Each cable leg of a breakout cable has a braid that must be grounded to the plug's metal shell, and the same spot must take a pull on the leg. One part does this at all eight leg ends.

- Leg: 4.2 mm jacket, with the braid folded back over it; together they pass a 4.7 mm bore.
- The closed shell leaves 4.55 mm of height and about 5.1 mm of width for the part, over a length of 4.1 mm.
- Behind this seat the SFP+ shell narrows to a round 4.2 mm passage for the leg.
- The QSFP+ shell holds four of the parts, two by two, in one seat 9.1 mm high and about 10.2 mm wide. Behind it the shell narrows to one passage for all four legs, 8.6 mm high and about 8.8 mm wide, with its corners rounded to 2.1 mm.
- Pull on one leg: 90 N.
- The contact with the shell must stay tight without solder.
- 400,000 a year.

At 400,000 a year this should be a plain sleeve. I saw it 4 mm long from soft copper tube, 5.2 mm across with a 0.25 mm wall. The 4.7 mm bore slides over jacket and braid, and crimping to 4.8 mm grips both.

The shell's seat is 0.25 mm lower than the crimped sleeve, so closing the shell flattens it to 4.55 x 4.94 mm. That presses copper on the shell all along its length and grounds the braid without solder. It needs a soft metal and a thin wall; the crimped wall is 0.27 mm.

Under a pull, the sleeve's end meets the step where the SFP+ shell narrows to 4.2 mm. The overlap is about 3.6 mm², so 90 N gives 25 MPa, which soft copper carries. In the QSFP+ shell the step meets only the sleeve's outer side, about 1.5 mm², so 90 N gives 60 MPa, close to soft copper's yield. That seat and the grip of the crimp on the jacket are the uncertain links, and must be pull-tested.

CAD program (CadQuery, mm):

```python
"""Ferrule. Crimped on a leg's folded-back braid, it grounds the braid and takes the pull."""

from math import pi
import cadquery as cq

FERRULE_D = 4.8
FERRULE_WALL = 0.27
FERRULE_L = 4
SQUEEZE = 0.25
FERRULE_H, FERRULE_W = FERRULE_D - SQUEEZE, FERRULE_D + SQUEEZE * (pi / 2 - 1)

bore = (
    cq.Workplane("XY")
    .slot2D(FERRULE_W - 2 * FERRULE_WALL, FERRULE_H - 2 * FERRULE_WALL, 90)
    .extrude(FERRULE_L)
)
sleeve = cq.Workplane("XY").slot2D(FERRULE_W, FERRULE_H, 90).extrude(FERRULE_L).cut(bore)

result = sleeve
```
